- Purpose: hold the front bearing of a small motor against a spring, and set that spring's preload at assembly by its position.
- Datum: the outer end of the motor's pilot, depths measured inwards.
- The pilot has an M19 × 0.75 internal thread from 0 to 3.8 mm deep, minor diameter 18.2 mm.
- The bearing's front face lies 4.6 mm deep, give or take 0.25 mm: less with a short stator stack, more with a long one. Its outer ring is 19 mm outside and 16 mm inside; the shield and the inner ring within it must not be touched.
- A 10 mm shaft turns through the middle at up to 600 rpm.
- Nothing may stand out beyond the pilot.
- Axial load: 28 N at most.
- The fitter screws it in to a stop and turns it back 95°, with access from the front only. Thread lock then keeps it there.
- Indoor air, −20 to 50 °C. 20,000 a year.

With 28 N on an M19 thread, strength decides nothing; clean threads and quick cutting do. So the ring is turned from free-cutting steel bar and zinc-plated against rust.

It is 3.8 mm long and sits 0.8 mm below the pilot's end. A nose 0.6 mm long, 17.9 mm outside and 16.2 mm inside, presses on the bearing's outer ring only. It is smaller than the thread's minor diameter, so it passes through the thread. Inside it the face is set back 0.5 mm, clear of the shield and the turning inner ring.

The 11 mm bore leaves 0.5 mm round the shaft. Two holes 1.6 mm across and 2 mm deep, 14.6 mm apart, take a pin spanner, so the ring can be turned from the front without lugs.

The stack's scatter sets that length. With a stack 0.25 mm short the bearing lies only 4.35 mm deep, so a 4.4 mm ring would stand out 0.05 mm beyond the pilot, and more if other lengths add to it. The 3.8 mm ring still sits 0.55 mm deep with the shortest stack, and keeps 2 mm of full thread, ample for 28 N.

The model, in build123d:

```python
"""Front ring. z = 0 is its outer face, 0.8 inside the pilot's end, and z runs inwards. Its nose holds the front bearing's outer ring against the preload.

The constants that end in _AT, and SEAT_END, are measured inwards from the motor's mounting face, from which the pilot stands out by PILOT_H.
"""

import math
from build123d import *

FRONT_LEN = 8
SHEET = 0.5
STATOR_SHEETS = 32
STACK_LEN = STATOR_SHEETS * SHEET  # within half a sheet; the front ring takes that up
CORE_SHEETS = 10
CORE_LEN = CORE_SHEETS * SHEET
MAGNET_LEN = 2
ROTOR_LEN = 2 * CORE_LEN + MAGNET_LEN
ROTOR_SHIFT = 0.1  # the rotor sits this much behind the middle of the stack
ROTOR_AT = FRONT_LEN + (STACK_LEN - ROTOR_LEN) / 2 + ROTOR_SHIFT
SPACER_LEN = 2
SEAT_LEN = ROTOR_LEN + 0.3  # a little over the rotor, for the scatter of sheets and magnet
SEAT_END = ROTOR_AT + ROTOR_LEN  # rear end of the rotor's seat on the shaft
SEAT_AT = SEAT_END - SEAT_LEN
BEARING_W = 5
FRONT_BEARING_AT = SEAT_AT - SPACER_LEN - BEARING_W
PILOT_H = 1.8
RING_D = 19
RING_BORE = 11
RING_AT = -PILOT_H + 0.8  # a short stack brings the ring 0.25 further out
RING_LEN = FRONT_BEARING_AT - RING_AT
RING_CHAMFER = 0.6
NOSE_D, NOSE_BORE, NOSE_LEN, NOSE_RECESS = 17.9, 16.2, 0.6, 0.5  # bears on the outer ring only
SPANNER_D, SPANNER_SINK, SPANNER_PITCH, SPANNER_ANGLE = 1.6, 2.1, 14.6, 135
SPANNER_DEEP = 2


def polar(radius, angle):
    return radius * math.cos(math.radians(angle)), radius * math.sin(math.radians(angle))


def section(*points):
    """Half a section through the axis, from (radius, z) corners."""
    with BuildSketch(Plane.XZ) as sketch:
        Polygon(*points, align=None)
    return sketch.sketch


r, bore, nose = RING_D / 2, RING_BORE / 2, RING_LEN - NOSE_LEN
with BuildPart() as ring:
    revolve(section((bore, 0), (r - RING_CHAMFER, 0), (r, RING_CHAMFER), (r, nose - (r - NOSE_D / 2)), (NOSE_D / 2, nose), (NOSE_D / 2, RING_LEN),
                    (NOSE_BORE / 2, RING_LEN), (NOSE_BORE / 2, RING_LEN - NOSE_RECESS), (bore, RING_LEN - NOSE_RECESS)), Axis.Z)
    with Locations(*[Plane(polar(SPANNER_PITCH / 2, SPANNER_ANGLE + turn), z_dir=(0, 0, -1)) for turn in (0, 180)]):
        CounterSinkHole(SPANNER_D / 2, SPANNER_SINK / 2, SPANNER_DEEP, 90)

result = ring.part
```
